On each arm of a spraying drone, a finned speed controller of 0.23 kg rides on top of the arm tube. Its outer end is fixed to the motor. Something has to hold its inner end down on the tube.

- Tube: carbon, 45 mm outside, only 1.5 mm thick. It must be gripped evenly and not be drilled.
- Controller: two ears, 16 mm long along the tube, reaching 34 mm either side of the tube's axis. Their undersides lie 0.5 mm above the axis. Each has a blind M4 thread from below, 29.5 mm from the axis and 10.5 mm deep.
- The rotor shakes it at 43 to 55 Hz.
- Spray, dust and washing.
- The controller must come off for repair.
- 1,200 a year.

A half clamp under the tube does it: the controller is the upper half, and this band the lower one. Its 45 mm bore spreads the grip round half the tube, which a narrow strap or a screw point wouldn't.

The ears mirror the controller's, 34 mm out and 7 thick, with 4.5 mm holes at ±29.5. Their faces stop 0.5 mm short of the tube's axis. That leaves a gap of 1 mm between the halves, so the screws squeeze the tube and not ear on ear. An M4 x 16 screw then reaches 8 mm into the thread.

The screws must be tightened lightly, to 0.2 N m, and set with threadlocker against the shaking. Each then pulls with about 250 N, which is ample for 0.23 kg. It pulls 8.5 mm outside the middle of the band's thinnest wall, and so stresses it to about 165 MPa, where 6061-T6 yields at 240 or more. The 2 N m usual for an M4 would bend the ears and pinch the tube.

All of the outline lies in one plane, so it is milled from 6061-T6 plate at the ears' length of 16 mm, and the ears are drilled in a jig. The thinnest wall, between ear and back, is a little over 2 mm. The back is flat, 36 wide and 5.5 mm thick under the tube. Tumbling takes the edges off before anodising.

CAD program (FreeCAD, mm):

```python
"""Controller band, drawn upside down: x runs along the tube's axis, and z points down from it, away from the controller."""

import FreeCAD as App
import Part
from FreeCAD import Vector

TUBE_D = 45
CLAMP_TOP = 28
CLAMP_FLAT = 18
CLAMP_EAR = 7
CLAMP_EAR_Y = 34
CLAMP_GAP = 1
CLAMP_SCREW_Y = 29.5
BAND_LENGTH = 16
CLEAR = {3: 3.4, 4: 4.5, 5: 5.5, 6: 6.6}
SIDES = (-1, 1)


def rod(d, y, z0, z1):
    return Part.makeCylinder(d / 2, z1 - z0, Vector(0, y, z0))


def clamp_half(length):
    """Half of the tube clamp: ring, ears and a flat back."""
    low, ear = CLAMP_GAP / 2, CLAMP_GAP / 2 + CLAMP_EAR
    points = [Vector(-length / 2, s * y, z) for s in SIDES for y, z in [(CLAMP_EAR_Y, low), (CLAMP_EAR_Y, ear), (24, ear), (CLAMP_FLAT, 19), (CLAMP_FLAT, CLAMP_TOP)][::-s]]
    body = Part.Face(Part.makePolygon(points + points[:1])).extrude(Vector(length, 0, 0))

    corners = [Vector(0, s * y, z) for s in SIDES for y, z in [(24, ear), (CLAMP_FLAT, 19)]]
    edges = [e for e in body.Edges if any((e.CenterOfMass - p).Length < 0.01 for p in corners)]
    body = body.makeFillet(3.3, edges)

    tube = Part.makeCylinder(TUBE_D / 2, length + 2, Vector(-length / 2 - 1, 0, 0), Vector(1, 0, 0))
    return body.cut(tube)


band = clamp_half(BAND_LENGTH)
for y in (-CLAMP_SCREW_Y, CLAMP_SCREW_Y):
    band = band.cut(rod(CLEAR[4], y, 0, CLAMP_EAR + 1))

result = band
Part.show(result)
```
